The deck separates a servo's gears from its motor and electronics and sets the shaft positions. Datum: middle of the gear-side face, z toward the motor. Make 100,000 a year.

1. Case recess: 37.1 × 17.1 mm, seat at z = 2.5. The gear cover bears at z = -5.5. Screws, 2 mm: (±17.4, ±7.4).
2. Motor, x = 10: face at z = 2.5, nose 4.2 × 1 mm; its 3.5 mm pinion reaches z = -1.6.
3. First wheel, x = 0.75: 16.1 mm across, z = -0.4 to -1.4, meshes with that pinion. Its pin's bush is 4.5 × 2 mm, thrust face at z = -0.35.
4. Second pin, x = 10: 2 mm, ends at z = -2.7. Its gear is 15.5 mm across at z = -1.95 to -3.95 and leaves a 6.6 mm space round the support, down to z = -5.1.
5. Output bearing, x = -10: 5 mm bore, z = -2.05 to -5.05, 235 N. A 3 mm sensor shaft passes through its middle; the sensor is 10 × 10 mm, its collar 4.4 × 0.7 mm. The output gear is 13.6 mm across from z = -2.05 and 16.6 mm from z = -4.35.
6. Circuit board: 19.7 × 15.6 mm, inner face at z = 13, x = -18 to 1.7.

One PA6-GF30 moulding holds every shaft seat on this side of the gears, so no joint between pieces adds to the centre errors.

The second pin shares the motor's axis. A bridge 6 mm across and 5 mm high therefore stands over the motor pinion, with a window through which the first wheel reaches it. A 4.22 mm bore pilots the motor's nose.

The output bearing slides on a 4.98 mm spigot, bored 3.2 mm for the sensor shaft. With 235 N acting 1.7 mm from the shoulder, it sees 400 N mm / 10.1 mm³ = 40 MPa. A collar and two 2 mm ribs brace its foot, cut back where the first wheel passes.

Corner posts 5.5 mm high let the cover clamp the deck. Four posts on the back carry the board in rebates, and two cheeks key the sensor.

The gate sits in a pocket 0.5 mm deep, so its vestige stays below the locating edge.

The part in CadQuery (millimetres):

```python
"""Gear deck. Origin: middle of the face toward the gears, which lie toward -z"""

import math
import cadquery as cq


class Gear:
    """Involute spur teeth."""

    def __init__(self, module, teeth, shift=0, addendum=1):
        self.module = module
        self.teeth = teeth
        self.shift = shift
        self.addendum = addendum

    @property
    def pitch_r(self):
        return self.module * self.teeth / 2

    @property
    def tip_r(self):
        return self.pitch_r + self.module * (self.addendum + self.shift)


WIDTH = 20
GEAR_COVER_H, CASE_SIDE_H = 11.5, 17.5
LIP_H = 1.5
SCREW_X = 17.4
PASSAGE_D = 2.2
ROOM_L = 37.1
ROOM_W = 17.1
LEAD_IN = 0.2
DRAFT, RIB_DRAFT = 0.75, 0.5
PLATEAU_X = 15
FIRST_WHEEL = Gear(0.3, 52, -0.1, addendum=0.9)
THIRD_PINION, OUTPUT_WHEEL = Gear(0.5, 11, 0.4), Gear(0.5, 32, -0.4)
MOTOR_X, CENTRES = 10, 9.25
CENTRE_X = MOTOR_X - CENTRES
OUTPUT_X = CENTRE_X - THIRD_PINION.pitch_r - OUTPUT_WHEEL.pitch_r
BORE_LEAD_IN = 0.1
PIN_D = 2
PIN_PRESS = 0.015
BUSH_D = 4.5
BUSH_PRESS = 0.05
BUSH_PROUD = 0.35
DECK_BUSH_L = 2
INNER_BEARING = (5, 11, 3)
SPIGOT_D = INNER_BEARING[0] - 0.02
OUTPUT_FLOAT = 0.2
DECK_T, DECK_PLAY = 2.5, 0.12
GATE_X, GATE_POCKET_L, GATE_POCKET_DEPTH = 6, 3, 0.5
BRIDGE_D, BRIDGE_H, BRIDGE_BORE, BRIDGE_ROOM, BRIDGE_SEAT = 6, 5, 4.22, 1.9, 2.3  # the bore pilots the motor's nose
BOSS_SHOULDER_D, BOSS_SHOULDER_H, RUN_GAP, RIB_T = 6, 1.85, 0.22, 1
BUTTRESS_D, BUTTRESS_H, BUTTRESS_T = 8, 1.55, 2
POT_SIDE = 10
POT_H = 4
POT_COLLAR_D = 4.4
POT_COLLAR_H = 0.7
POT_SHAFT_D = 3
BOARD_L = 19.7
BOARD_W = 15.6
BOARD_X, BOARD_SUNK, BOARD_PLAY, FENCE_H = -18, 2, 0.1, 0.7  # its seat on four posts of the deck
BOARD_POSTS_X, BOARD_POST_L, BOARD_POST_W, BOARD_POST_Y = (-12.9, 1.9), 2, 1.5, 7.7
FACE_Z = 8
SEAM_Z = FACE_Z + GEAR_COVER_H
CASE_Z = SEAM_Z - LIP_H
SHOULDER_Z = SEAM_Z + CASE_SIDE_H
RIM_Z = SHOULDER_Z + LIP_H
DECK_Z = 23.5
BOARD_Z = RIM_Z - BOARD_SUNK
POST_H = DECK_Z - CASE_Z


def at(x, z=0):
    return cq.Workplane("XY", origin=(x, 0, z))


def pinion_window():
    """The opening under the bridge, into which the first wheel slides to reach the motor pinion"""
    height = BRIDGE_ROOM + DECK_T
    return (
        at(CENTRE_X, -BRIDGE_ROOM)
        .rect(2 * (FIRST_WHEEL.tip_r + RUN_GAP), WIDTH)
        .extrude(height)
        .intersect(at(MOTOR_X, -BRIDGE_ROOM).circle(BRIDGE_D / 2 + 0.1).extrude(height))
        .union(at(MOTOR_X, -BRIDGE_ROOM).circle(BRIDGE_BORE / 2).extrude(height))
    )


board_seat, wheel_edge = BOARD_Z - DECK_Z, CENTRE_X - FIRST_WHEEL.tip_r - RUN_GAP
half_l, half_w = (ROOM_L - DECK_PLAY) / 2, (ROOM_W - DECK_PLAY) / 2

# the case screws pass the corners
passage_r = PASSAGE_D / 2
passage_side = 2 * (ROOM_L / 2 - SCREW_X) + PASSAGE_D
passages = (
    cq.Workplane("XY")
    .rarray(ROOM_L, ROOM_W, 2, 2)
    .rect(passage_side, passage_side)
    .extrude(DECK_T)
    .edges("|Z")
    .fillet(passage_r)
)
# sinks the gate's vestige below the edge that locates the deck
gate_pocket = (
    cq.Workplane("XY")
    .center(GATE_X, half_w)
    .rect(GATE_POCKET_L, 2 * GATE_POCKET_DEPTH)
    .extrude(DECK_T)
)
deck = cq.Workplane("XY").rect(2 * half_l, 2 * half_w).extrude(DECK_T).cut(passages).cut(gate_pocket)

# corner posts, on which the gear cover bears
screw_y = ROOM_W / 2 - (ROOM_L / 2 - SCREW_X)
post_x = PLATEAU_X - 0.2
post_y = post_x - MOTOR_X
wheel_r = OUTPUT_WHEEL.tip_r + 0.2
reach = math.sqrt(wheel_r**2 - post_y**2)
diagonal = math.sqrt(0.5)
posts = (
    cq.Workplane("XY")
    .moveTo(post_x, reach)
    .lineTo(post_x, half_w)
    .lineTo(SCREW_X - passage_r, half_w)
    .lineTo(SCREW_X - passage_r, screw_y)
    .threePointArc(
        (SCREW_X - passage_r * diagonal, screw_y - passage_r * diagonal),
        (SCREW_X, screw_y - passage_r),
    )
    .lineTo(half_l, screw_y - passage_r)
    .lineTo(half_l, post_y)
    .lineTo(MOTOR_X + reach, post_y)
    .threePointArc((MOTOR_X + wheel_r * diagonal, wheel_r * diagonal), (post_x, reach))
    .close()
    .extrude(-POST_H, taper=RIB_DRAFT)
    .mirror("YZ", union=True)
    .mirror("XZ", union=True)
)
deck = deck.union(posts)

# shoulder of the inner bearing, clear of the first wheel
shoulder = (
    at(OUTPUT_X)
    .circle(BOSS_SHOULDER_D / 2)
    .extrude(-BOSS_SHOULDER_H)
    .cut(at(CENTRE_X).circle(FIRST_WHEEL.tip_r + RUN_GAP).extrude(-BOSS_SHOULDER_H))
)
deck = deck.union(shoulder)

# a collar and two ribs brace the spigot against the force of the last mesh
buttress = (
    at(OUTPUT_X)
    .circle(BUTTRESS_D / 2)
    .extrude(-BUTTRESS_H)
    .union(at(OUTPUT_X).rect(BUTTRESS_T, ROOM_W - 2 * RIB_T).extrude(-BUTTRESS_H))
    .cut(at(wheel_edge - 0.05).box(WIDTH, WIDTH, 4 * BUTTRESS_H, centered=(False, True, True)))
)
deck = deck.union(buttress)

# spigot for bearing 618/5
spigot = (
    at(OUTPUT_X)
    .circle(SPIGOT_D / 2)
    .extrude(-(BOSS_SHOULDER_H + OUTPUT_FLOAT + INNER_BEARING[2]))
    .faces("<Z")
    .edges()
    .chamfer(LEAD_IN)
)
deck = deck.union(spigot)

# bridge over the motor pinion
deck = deck.union(at(MOTOR_X).circle(BRIDGE_D / 2).extrude(-BRIDGE_H, taper=DRAFT))
deck = deck.cut(pinion_window())

# lead-in for the motor's nose
nose_lead_in = cq.Solid.makeCone(
    BRIDGE_BORE / 2 - LEAD_IN,
    BRIDGE_BORE / 2 + LEAD_IN,
    2 * LEAD_IN,
    pnt=cq.Vector(MOTOR_X, 0, DECK_T - 2 * LEAD_IN),
)
deck = deck.cut(cq.Workplane(obj=nose_lead_in))

# two cheeks key the potentiometer
cheeks = (
    at(OUTPUT_X, DECK_T)
    .rarray(1, POT_SIDE + RIB_T + 0.1, 1, 2)
    .rect(POT_SIDE - 2, RIB_T)
    .extrude(POT_H / 2, taper=DRAFT)
)
deck = deck.union(cheeks)

# four posts along the case's walls carry the board
board_posts = (
    at(0, DECK_T)
    .pushPoints([(x, y) for x in BOARD_POSTS_X for y in (-BOARD_POST_Y, BOARD_POST_Y)])
    .rect(BOARD_POST_L, BOARD_POST_W)
    .extrude(board_seat + FENCE_H - DECK_T, taper=RIB_DRAFT)
)
# their rebates locate its sides and its motor end; the case stops the other end
rebate_l, rebate_w = BOARD_L + 2 * BOARD_PLAY, BOARD_W + 2 * BOARD_PLAY
flare = 2 * FENCE_H * math.tan(math.radians(10))
rebates = (
    at(BOARD_X + BOARD_L / 2, board_seat)
    .rect(rebate_l, rebate_w)
    .workplane(offset=FENCE_H)
    .rect(rebate_l + flare, rebate_w + flare)
    .loft(ruled=True)
)
deck = deck.union(board_posts).cut(rebates)

deck = deck.copyWorkplane(at(OUTPUT_X, DECK_T)).cboreHole(
    POT_SHAFT_D + 0.2, POT_COLLAR_D + 0.04, POT_COLLAR_H + 0.1
)

bush_lead_in = cq.Solid.makeCone(
    BUSH_D / 2 + BORE_LEAD_IN,
    BUSH_D / 2 - BORE_LEAD_IN,
    2 * BORE_LEAD_IN,
    pnt=cq.Vector(CENTRE_X, 0, 0),
)
deck = deck.cut(at(CENTRE_X).circle((BUSH_D - BUSH_PRESS) / 2).extrude(DECK_BUSH_L - BUSH_PROUD))
deck = deck.cut(cq.Workplane(obj=bush_lead_in))

bridge_face = cq.Plane(origin=(MOTOR_X, 0, -BRIDGE_H), xDir=(1, 0, 0), normal=(0, 0, -1))
deck = deck.copyWorkplane(cq.Workplane(bridge_face)).cskHole(
    PIN_D - PIN_PRESS, PIN_D + 0.2, 82, depth=BRIDGE_SEAT
)

result = deck
```
